To swing a machine's control pendant, the operator takes hold of a horizontal grip below its front edge, either between its two supports or outside them. The supports are aluminium blocks, each 40 mm wide with a 22.00 mm bore, standing 340 mm apart from middle to middle; the bores' axis is 36 mm below the pendant's underside. The grip must neither turn nor slide in them, must stay within the pendant's 670 mm width, and should bear a pull of 300 N at any point (assumed), in a workshop with coolant on people's hands. Forty are wanted each year.

The bar is 560 mm long, which gives 300 mm of grip between the supports and 90 mm outside each, and ends 55 mm inside the pendant's edges. A 300 N pull at one end bends it at the support with 27 N m; on 1,045 mm³ that is 26 MPa, low for 6061-T6.

It is ground to 22.02 mm, 0.02 mm over the bores, so the press fit alone holds it and no screw head sits under the hand. The diameter is the same all along, because the supports go on from the two ends. Pressed on cold, aluminium on aluminium, they would gall on the 90 mm that they must pass. So they are heated by 100 K, which opens their bores by 0.05 mm; they slide to their places and grip as they cool. Above the bar, 25 mm stays free for the fingers, or 23 mm where the pendant's soft front seal stands out of its underside.

Drawn aluminium bar keeps the pendant light and needs little work: the ends are faced and given 2.2 mm chamfers, which take the sharp edge from where a hand slides off. Powder coating gives the colour, once the supports have cooled on the bar and are masked.

CAD program (CadQuery, mm):

```python
"""Handle bar, drawn upright: z runs along the grip, from one end."""

import cadquery as cq

TIGHT = 0.04
HANDLE_D = 22
HANDLE_L = 560

d = HANDLE_D + TIGHT / 2
length = HANDLE_L

result = (
    cq.Workplane("XY")
    .circle(d / 2)
    .extrude(length)
    .faces("<Z or >Z")
    .edges()
    .chamfer(d / 10)
)
```
